- Sleeve on a circuit board that guides, latches and earths an SFP+ module; 200,000 a year.
- Datum (mm): port centre x, mouth y, board top z.
- Module: 13.3–13.8 wide, 8.55 high, ends y 47.5. Bay 14 x 8.95 from z 0.45. Triangular post beneath, 2.65 x 2.6 x 0.65, seats from y 2.45: hold 90 N, release under 20 N.
- Solder holes: x 7.125 at y 16.475, 26.475, 36.475, 46.475; x -7.125 at y 11.475, 21.475, 31.475, 41.475; both at 34.275, 38.975, 43.975; y 48.575 at x 0, ±4.8; (1.45, 11.475), (-1.45, 31.475), (3.95, 31.475).
- Connector: floor open behind y 33.5.
- Panel to y 3.8: opening 15.25 wide, shared with contact foil.
- Heat sink: boss 9.4 x 28 through roof, centred y 28.35; base starts y 10.25, lifts up to 0.5.
- Spring clip: 0.18 thick; feet at x ±2.9–6.85 slide back to y 9.3; rear bar z 4.65–6.35, openings 3.4 wide above and below; pulls up 5 to 9 N.

The latch settles the material. Cut from the floor, its tongue must bend 0.83 mm and return, so the strip is half-hard 304, 0.25 mm, nickel plated for soldering. One progressive-die blank makes all five walls.

The tongue is 5 mm wide between 7.6 mm slits. Beside the post's hole, two 0.8 mm strips carry 90 N at about 220 MPa.

The floor folds from the right wall but stops at 14.9 mm, before the first tail there, which must stay straight. Two flaps lock up the outside of the left wall. They stand 0.27 mm proud, so they start at 13.3 mm, clear of the panel. At the mouth the left wall turns in 0.8 mm for a flush welded seam.

The roof window is 9.7 x 28.3 mm, with a 1 mm tab before the sink that still overlaps it when lifted. Hooks lanced from the roof hold the clip's feet, and two stepped catches in the rear wall trap its bar. Side bridges leave 13.8 mm, just the widest module.

The model, in CadQuery:

```python
"""Cage. Origin: port centre, mouth, and the tips of the solder tails, 3 mm below the board's top."""

from math import copysign, radians, tan

import cadquery as cq

T, R = 0.25, 0.25  # strip, inside bend radius
BAY_W, BAY_H, LENGTH = 14, 8.95, 48.7  # SFF-8432 cage
WIDEST_MODULE = 13.8
TAIL_L, TAIL_W, STANDOFF, SHOULDER_W, NOTCH_H = 3, 0.6, 0.2, 2.2, 0.9
SHOULDER_ROOM, TAIL_ROOM = 1.2, 4.2  # cut from the floor
SEAM, SLIT, RELIEF = 0.02, 0.3, 0.5  # between folded faces; narrowest punch; beside a tail
CORNER = R + T
SIDE = BAY_W / 2 + T
FLOOR = TAIL_L + STANDOFF
ROOF = FLOOR + BAY_H + 2 * T
SKIRT = FLOOR + T  # free lower edge of the walls
WALL_END = LENGTH - CORNER
DATUM = LENGTH - T / 2 - 37.1  # first hole of the INF-8074 host board layout
NEAR_POSTS = [DATUM + y for y in (5, 15, 25, 35)]
FAR_POSTS = [DATUM + y for y in (0, 10, 20, 30)]
PLAIN_TAILS = [DATUM + y for y in (22.8, 27.5, 32.5)]
REAR_TAILS = [-4.8, 0, 4.8]
FLOOR_TAILS = [(1.45, DATUM, 1), (-1.45, DATUM + 20, -1), (3.95, DATUM + 20, -1)]  # x, y, and the way that each is cut from the floor
FOLD_END = NEAR_POSTS[0] - SHOULDER_W / 2 - RELIEF  # the floor's fold ends before the first tail
FLOOR_END = PLAIN_TAILS[0] - 0.8  # open behind for the SFF-8083 connector
FLAP_W, FLAP_TOP, FLAP_LOCK_Z, FLAP_LOCK_PITCH = 6.4, 6.6, 5.3, 3.4  # seam on the far side
RETURN_W, RETURN_L = 0.8, 9.7  # at the mouth the far wall turns in, and is laser-welded to the floor
EAR_L, EAR_H, EAR_LOCK_Y = 3.2, 2.05, 47
LOCK_L, LOCK_W, LOCK_RISE, LOCK_PLAY, LOCK_SEAT = 1.4, 0.9, 12, 0.15, 0.05  # lances in the windows of ears and flaps; play beside and at the tip
STOP_Y, STOP_Z, STOP_W, STOP_L, STOP_ROOT = 47.85, 10.35, 1.9, 1.2, 46.7  # behind the longest SFF-8432 module
BRIDGE_Y, BRIDGE_Z, BRIDGE_L, BRIDGE_W = 40.35, 5.9, 2.3, 1  # flat between short ramps
BRIDGE_H = round((BAY_W - WIDEST_MODULE) / 2, 2)  # they guide the module before the connector, sunk no deeper than lets the widest pass
LATCH_W, LATCH_GAP, LATCH_L = 5, 0.5, 7.6  # the tongue lies between two slits from the mouth
LATCH_ROOT, LATCH_CREST, LATCH_RISE = 7, 1.15, 6.5  # it rises from its root to its crest, by degrees
LIP_Y, LIP_DROP = 0.3, 0.7  # the lip ends just below the floor's top
CATCH_Y, CATCH_W, CATCH_L, CATCH_R = 2.3, 3.6, 3.95, 0.2  # for the SFF-8432 latch post of 2.65 x 2.6 x 0.65, which seats 2.45 to 2.65 behind the mouth
HOOK_X, HOOK_Y, HOOK_W, HOOK_L, HOOK_PLAY = 4.4, 9, 2, 1.8, 0.1  # the clip's feet hang under these and butt in their roots
PAD_ROOT, PAD_TIP, PAD_L, PAD_H, PAD_RAMP, PAD_PLAY = 1.9, 2.8, 1.85, 0.3, 0.45, 0.2  # tapered catches for the clip's leg
SINK_Y = 28.35
SINK_L = 36.2
BOSS_W = 9.4
BOSS_L = 28
BOSS_PLAY = 0.15
FENCE_W, FENCE_H, FENCE_PLAY = 3, 1, 0.1  # tab of the roof before the sink, against the drag of a module that is drawn out
CLIP_T = 0.18
BAR_Z = 8.5
BAR_H = 1.7


def folded(workplane, points, r=R):
    """Section of a strip that is folded along its middle line; r: inside radius of the bends."""
    points = [cq.Vector(*p) for p in points]
    normals = [cq.Vector(a.y - b.y, b.x - a.x).normalized() for a, b in zip(points, points[1:])]
    sides = []
    for half in T / 2, -T / 2:
        side = [points[0] + normals[0] * half]
        for corner, n, m in zip(points[1:], normals, normals[1:]):
            turn = copysign(r + T / 2, n.cross(m).z)
            centre = corner + (n + m) * (turn / (1 + n.dot(m)))
            # Start, middle and end of the bend
            side += [centre + v * (half - turn) for v in (n, (n + m).normalized(), m)]
        sides.append(side + [points[-1] + normals[-1] * half])

    left, right = sides
    outline = workplane.moveTo(right[0].x, right[0].y)
    for side in left, right[::-1]:
        outline = outline.lineTo(side[0].x, side[0].y)
        for start, middle, end in zip(side[1::3], side[2::3], side[3::3]):
            outline = outline.lineTo(start.x, start.y).threePointArc((middle.x, middle.y), (end.x, end.y))
        outline = outline.lineTo(side[-1].x, side[-1].y)
    return outline.close()


def tails(workplane, plain, posts=(), top=FLOOR + 1):
    """Solder tails along a lower edge; posts have a shoulder that stands on the board."""
    across = cq.selectors.ParallelDirSelector(workplane.plane.zDir)
    face = workplane.workplane(offset=-T / 2)
    row = (
        face.pushPoints([(u, top / 2) for u in [*plain, *posts]])
        .rect(TAIL_W, top)
        .extrude(T)
        .edges(across)
        .fillet(0.25)
    )
    if posts:
        shoulders = (
            face.pushPoints([(u, TAIL_L + 1.8 / 2) for u in posts])
            .rect(SHOULDER_W, 1.8)
            .extrude(T)
            .edges(across)
            .fillet(0.3)
        )
        row = row.union(shoulders)
    return row


def raised(blank, line):
    """The metal inside a blank, pressed out to the given middle line."""
    return folded(cq.Workplane("YZ", origin=(-2, 0, 0)), line).extrude(4).intersect(blank)


def pad_blank(height, gap=0):
    """A catch of the rear wall, from its root along y; with a gap, the opening that it is cut from."""
    root, tip, length = PAD_ROOT / 2 + gap, PAD_TIP / 2 + 1.3 * gap, PAD_L + 1.4 * gap
    return (
        cq.Workplane(origin=(0, 0, -height / 2))
        .polyline([(-root, 0), (root, 0), (tip, length), (-tip, length)])
        .close()
        .extrude(height)
    )


def site(origin, along, pressed):
    """A form's place in the middle of the cage's strip: y runs along it, z the way it is pressed."""
    return cq.Plane(origin, cq.Vector(along).cross(cq.Vector(pressed)), pressed)


def placed(form, sites):
    """A form at each of its sites."""
    return cq.Workplane().newObject([form.val().moved(cq.Location(place)) for place in sites])


MID_X, MID_FLOOR, MID_ROOF, MID_REAR = SIDE - T / 2, FLOOR + T / 2, ROOF - T / 2, LENGTH - T / 2
HOOK_H = T + CLIP_T + HOOK_PLAY
LOCKS = [site((hand * MID_X, EAR_LOCK_Y, SKIRT + EAR_H / 2), (0, -1, 0), (hand, 0, 0)) for hand in (1, -1)]
LOCKS += [site((-MID_X, y + end * FLAP_LOCK_PITCH / 2, FLAP_LOCK_Z), (0, 0, 1), (-1, 0, 0)) for y in NEAR_POSTS[:2] for end in (1, -1)]
HOOKS = [site((hand * HOOK_X, HOOK_Y, MID_ROOF), (0, -1, 0), (0, 0, 1)) for hand in (1, -1)]
BRIDGES = [site((hand * MID_X, BRIDGE_Y, BRIDGE_Z), (0, 1, 0), (-hand, 0, 0)) for hand in (1, -1)]
PADS = [site((0, MID_REAR, BAR_Z + up * (BAR_H / 2 + gap + PAD_L)), (0, 0, -up), (0, 1, 0)) for up, gap in ((1, 0), (-1, PAD_PLAY))]


def make_shell():
    """The cage as cut and folded, without its lances."""
    lap = MID_X + T + SEAM

    # Roof and sides, with the window for the sink's boss
    shell = folded(
        cq.Workplane("XZ"), [(-MID_X, SKIRT), (-MID_X, MID_ROOF), (MID_X, MID_ROOF), (MID_X, SKIRT)]
    ).extrude(-WALL_END)
    shell = shell.cut(
        cq.Workplane(origin=(0, SINK_Y, MID_ROOF))
        .box(BOSS_W + 2 * BOSS_PLAY, BOSS_L + 2 * BOSS_PLAY, T)
        .edges("|Z")
        .fillet(0.25)
    )

    # Fence, cut from the roof under the sink and bent up
    fence = SINK_Y - SINK_L / 2 - FENCE_PLAY - T / 2
    shell = shell.cut(
        cq.Workplane(origin=(0, fence - CORNER - SLIT, MID_ROOF))
        .box(FENCE_W + 2 * SLIT, FENCE_H + CORNER + 2 * SLIT, T, centered=(True, False, True))
        .edges("|Z")
        .fillet(SLIT / 2)
    )
    shell = shell.union(
        folded(
            cq.Workplane("YZ"), [(fence - 1, MID_ROOF), (fence, MID_ROOF), (fence, ROOF + FENCE_H)]
        ).extrude(FENCE_W / 2, both=True)
    )

    # Floor, in one piece, folded in from the near side; its rear lies between the walls, held by flaps and tails
    shell = shell.cut(cq.Workplane(origin=(SIDE, 0, FLOOR)).box(1, 2 * FOLD_END, 2 * CORNER))
    shell = shell.union(
        folded(cq.Workplane("XZ"), [(MID_X, FLOOR + 1), (MID_X, MID_FLOOR), (0, MID_FLOOR)]).extrude(-FOLD_END)
    )
    shell = shell.union(
        cq.Workplane(origin=(SEAM - BAY_W / 2, 0, FLOOR)).box(BAY_W - SEAM - SLIT, FLOOR_END, T, centered=False)
    )
    for y in NEAR_POSTS[:2]:
        # Room for the tail that stays straight
        near = cq.Workplane(origin=(SIDE, y, FLOOR))
        shell = shell.cut(near.box(2 * SHOULDER_ROOM, SHOULDER_W + 2 * RELIEF, 2 * NOTCH_H, combine=False))
        shell = shell.cut(near.box(2 * TAIL_ROOM, TAIL_W + 2 * RELIEF, 2 * T, combine=False))
        # Seam flap, up the outside of the far wall
        shell = shell.cut(
            cq.Workplane(origin=(-SIDE, y, FLOOR)).box(2 * (T + SLIT), FLAP_W + 2 * SLIT, 2 * (CORNER + SEAM))
        )
        flap = folded(
            cq.Workplane("XZ", origin=(0, y, 0)),
            [(SIDE - TAIL_ROOM, MID_FLOOR), (-lap, MID_FLOOR), (-lap, FLAP_TOP)],
        )
        shell = shell.union(flap.extrude(FLAP_W / 2, both=True))

    # Return of the far wall, which closes the mouth
    far = cq.Workplane(origin=(-SIDE, 0, FLOOR))
    shell = shell.cut(far.box(2 * (RETURN_W + SEAM), 2 * (RETURN_L + SEAM), 2 * T, combine=False))
    shell = shell.cut(far.box(2 * T, 2 * (RETURN_L + SLIT), 2 * NOTCH_H, combine=False))
    shell = shell.union(
        folded(
            cq.Workplane("XZ"), [(-MID_X, FLOOR + 1), (-MID_X, MID_FLOOR), (RETURN_W - SIDE, MID_FLOOR)]
        ).extrude(-RETURN_L)
    )

    # Latch tongue: it rises toward the mouth and ends in a lip
    shell = shell.cut(
        cq.Workplane(origin=(0, 0, FLOOR)).box(LATCH_W + LATCH_GAP, LATCH_ROOT + 0.1, T, centered=(True, False, False))
    )
    shell = shell.cut(
        cq.Workplane(origin=(0, 0, FLOOR))
        .rarray(LATCH_W + LATCH_GAP, 1, 2, 1)
        .slot2D(2 * LATCH_L, LATCH_GAP, 90)
        .extrude(T)
    )
    crest = MID_FLOOR + (LATCH_ROOT - LATCH_CREST) * tan(radians(LATCH_RISE))
    tongue = [(LATCH_ROOT + 1, MID_FLOOR), (LATCH_ROOT, MID_FLOOR), (LATCH_CREST, crest), (LIP_Y, crest - LIP_DROP)]
    shell = shell.union(folded(cq.Workplane("YZ"), tongue, r=2 * R).extrude(LATCH_W / 2, both=True))
    catch = (
        cq.Workplane(origin=(0, CATCH_Y - LATCH_ROOT, -T))
        .polyline([(-CATCH_W / 2, 0), (CATCH_W / 2, 0), (0, CATCH_L)])
        .close()
        .extrude(2 * T)
        .edges("|Z")
        .fillet(CATCH_R)
        .rotate((0, 0, 0), (1, 0, 0), -LATCH_RISE)
        .translate((0, LATCH_ROOT, MID_FLOOR))
    )
    shell = shell.cut(catch)

    # Module stops, bent in from the sides
    shell = shell.cut(
        cq.Workplane(origin=(0, STOP_ROOT, STOP_Z))
        .box(2 * SIDE, 2, STOP_W + 2 * SLIT, centered=(True, False, True))
        .edges("|X")
        .fillet(SLIT / 2)
    )
    for hand in 1, -1:
        stop = [(hand * MID_X, STOP_ROOT), (hand * MID_X, STOP_Y + T / 2), (hand * (MID_X - STOP_L), STOP_Y + T / 2)]
        shell = shell.union(folded(cq.Workplane(origin=(0, 0, STOP_Z)), stop).extrude(STOP_W / 2, both=True))

    # Rear wall, folded down from the roof, and its ears round the sides
    shell = shell.union(
        folded(
            cq.Workplane("YZ"), [(WALL_END - 1, MID_ROOF), (MID_REAR, MID_ROOF), (MID_REAR, SKIRT)]
        ).extrude(SIDE - CORNER, both=True)
    )
    shell = shell.union(
        cq.Workplane(origin=(0, MID_REAR, SKIRT + EAR_H + SLIT))
        .box(2 * SIDE, T, BAY_H - R - EAR_H - SLIT, centered=(True, True, False))
    )
    shell = shell.union(tails(cq.Workplane("XZ", origin=(0, MID_REAR, 0)), REAR_TAILS))
    ears = [(lap, LENGTH - EAR_L), (lap, MID_REAR), (-lap, MID_REAR), (-lap, LENGTH - EAR_L)]
    shell = shell.union(folded(cq.Workplane(origin=(0, 0, SKIRT)), ears).extrude(EAR_H))
    window = (
        cq.Workplane(origin=(0, -LOCK_L / 2 - LOCK_PLAY, T / 2 + SEAM))
        .box(LOCK_W + 2 * LOCK_PLAY, LOCK_L + LOCK_PLAY, T, centered=(True, False, False))
        .edges("|Z")
        .fillet(LOCK_PLAY)
    )
    shell = shell.cut(placed(window, LOCKS))

    # Catches that step out of the rear wall; a slit runs round each
    step = [(-2, 0), (T, 0), (T + PAD_RAMP, PAD_H), (PAD_L, PAD_H)]
    shell = shell.cut(placed(pad_blank(2 * T, SLIT), PADS))
    shell = shell.union(placed(raised(pad_blank(2), step), PADS))

    # Tails of the sides and of the floor
    for hand, posts in (1, NEAR_POSTS), (-1, FAR_POSTS):
        shell = shell.union(tails(cq.Workplane("YZ", origin=(hand * MID_X, 0, 0)), PLAIN_TAILS, posts))
    for x, y, way in FLOOR_TAILS:
        shell = shell.cut(
            cq.Workplane(origin=(x, y + way * (TAIL_ROOM / 2 - CORNER), FLOOR))
            .box(TAIL_W + 2 * SLIT, TAIL_ROOM, 2 * T)
        )
        shell = shell.union(
            folded(
                cq.Workplane("YZ", origin=(x, 0, 0)), [(y - way, MID_FLOOR), (y, MID_FLOOR), (y, 1)]
            ).extrude(TAIL_W / 2, both=True)
        )
        shell = shell.union(tails(cq.Workplane("XZ", origin=(0, y, 0)), [x], top=2))
    return shell


lock, hook, span, ramp = LOCK_L / 2, HOOK_L / 2, BRIDGE_L / 2, 2 * BRIDGE_H
forms = [  # places, sheared outline (width, root, tip), middle line of the metal: seam locks, roof hooks, side bridges
    (LOCKS, (LOCK_W, -lock - 0.1, lock), [(-2, 0), (-lock, 0), (lock - LOCK_SEAT, LOCK_L * tan(radians(LOCK_RISE)))]),
    (HOOKS, (HOOK_W, -hook - 0.2, hook), [(-2, 0), (-hook, 0), (HOOK_H - hook, HOOK_H), (hook - 0.2, HOOK_H)]),
    (BRIDGES, (BRIDGE_W, -span - T, span + T), [(-2, 0), (-span, 0), (ramp - span, BRIDGE_H), (span - ramp, BRIDGE_H), (span, 0), (2, 0)]),
]
cage = make_shell()
for sites, (width, root, tip), line in forms:
    opening = cq.Workplane(origin=(0, root, 0)).box(width, tip - root, T, centered=(True, False, True))
    blank = cq.Workplane(origin=(0, root, 0)).box(width, tip - root, 2, centered=(True, False, True))
    cage = cage.cut(placed(opening, sites)).union(placed(raised(blank, line), sites))

result = cage
```
